A servo's first compound gear needs its small half. It spins at 3,170 rpm on a fixed, hardened ø2.5 pin and drives a brass wheel of 49 teeth, module 0.3, shift −0.5, 9.3 mm away, at 49:13 with 22 N.

Heights in mm from the servo's base: the driven wheel's teeth run from z26.5 to z28.5. A brass wheel is pressed on from below; its hub tops out at z26.1, its underside is at z24, and its hole is toothed to suit this pinion, ø4.16 across the tips and ø3.7 between them. The press will close the bore by about 0.01. The floor is at z23.7, and the next gear on the same pin has its end face at z28.85; this part bears on both. Greased for life, 10,000 a year.

Since it drives brass, 42CrMo4 as supplied is hard enough, and heat treatment is saved.

It has 13 teeth at module 0.3. A shift of +0.5 matches the wheel's −0.5 and thickens the wall between root and bore to 0.46 mm. The teeth run from end to end, so the hob passes straight through. The lower part is then turned down to ø4.2 as far as z 26.1. Those shortened teeth key into the wheel 0.04 tight, and the full teeth above form the shoulder.

The bore is reamed 0.03 over the pin, which leaves about 0.02 of play after pressing. At each end the teeth are bevelled back 0.25 mm from a plain ø3.35 land, so a smooth ring takes the thrust. The length is 5.05 mm, 0.05 short of each neighbour.

The model, in build123d:

```python
"""First pinion."""

from math import acos, cos, pi, radians, sin, tan
from build123d import *

PINION_1 = (0.3, 13, 0.5)
PRESSURE_ANGLE, BACKLASH = 20, 0.015  # backlash off each gear's teeth


def tip_d(gear):
    module, teeth, shift = gear
    return module * (teeth + 2 + 2 * shift)


def root_d(gear):
    return tip_d(gear) - 4.5 * gear[0]


Z_MOTOR = 21.2
MIDDLE_PIN = (2.5, 17.8, Z_MOTOR)
PIN_RUN = 0.03
Z_PINION_1 = (23.75, 28.8)
Z_HUB_1 = 26.1
BORE_EDGE = 0.1
END_BEVEL, LAND_INSET = 0.25, 0.05  # a pinion's teeth fall back from a plain land, which is its thrust face
STUB_1 = (4.2, 3.7)


def level(z):
    return Plane.XY.offset(z)


def polar(r, angle):
    return r * cos(angle), r * sin(angle)


def gear_outline(gear, over=0.0):
    """Involute spur teeth, the first on +X; over lengthens them past the blank that they are cut in."""
    module, teeth, shift = gear
    alpha = radians(PRESSURE_ANGLE)
    pitch_r, tip_r = module * teeth / 2, tip_d(gear) / 2
    base_r, root_r = pitch_r * cos(alpha), root_d(gear) / 2
    thickness = module * (pi / 2 + 2 * shift * tan(alpha)) - BACKLASH

    def half_angle(r):
        roll = acos(min(base_r / r, 1))
        return thickness / (2 * pitch_r) + tan(alpha) - alpha - tan(roll) + roll

    start_r, tip_r = max(root_r, base_r), tip_r + over
    radii = (start_r, (start_r + tip_r) / 2, tip_r)
    with BuildSketch() as s:
        with BuildLine():
            for k in range(teeth):
                at, step = 2 * pi * k / teeth, 2 * pi / teeth
                for side in (-1, 1):
                    ThreePointArc(*[polar(r, at + side * half_angle(r)) for r in radii])
                    if start_r > root_r:
                        Line(*[polar(r, at + side * half_angle(root_r)) for r in (root_r, start_r)])
                ThreePointArc(*[polar(tip_r, at + side * half_angle(tip_r)) for side in (-1, 0, 1)])
                ThreePointArc(*[polar(root_r, at + a) for a in (half_angle(root_r), step / 2, step - half_angle(root_r))])
        make_face()
    return s.sketch


def turned(profile):
    """The solid of a half section given as (diameter, z) corners."""
    with BuildPart() as p:
        with BuildSketch(Plane.XZ):
            Polygon(*[(d / 2, z) for d, z in profile], align=None)
        revolve(axis=Axis.Z)
    return p.part


def land_d(gear):
    return root_d(gear) - 2 * LAND_INSET


gear = PINION_1
stub = STUB_1
pin = MIDDLE_PIN
span = Z_PINION_1
z_shoulder = Z_HUB_1
stub_up = False

(z0, z1), e, b = span, END_BEVEL, BORE_EDGE
bore, land = pin[0] + PIN_RUN, land_d(gear)
d0, d1 = (tip_d(gear), stub[0]) if stub_up else (stub[0], tip_d(gear))
with BuildPart() as p:
    add(turned([(bore, z0 + b), (bore + 2 * b, z0), (land, z0), (d0, z0 + e), (d0, z_shoulder),
                (d1, z_shoulder), (d1, z1 - e), (land, z1), (bore + 2 * b, z1), (bore, z1 - b)]))
    extrude(level(z0) * gear_outline(gear, over=0.02), z1 - z0, mode=Mode.INTERSECT)

result = p.part
```
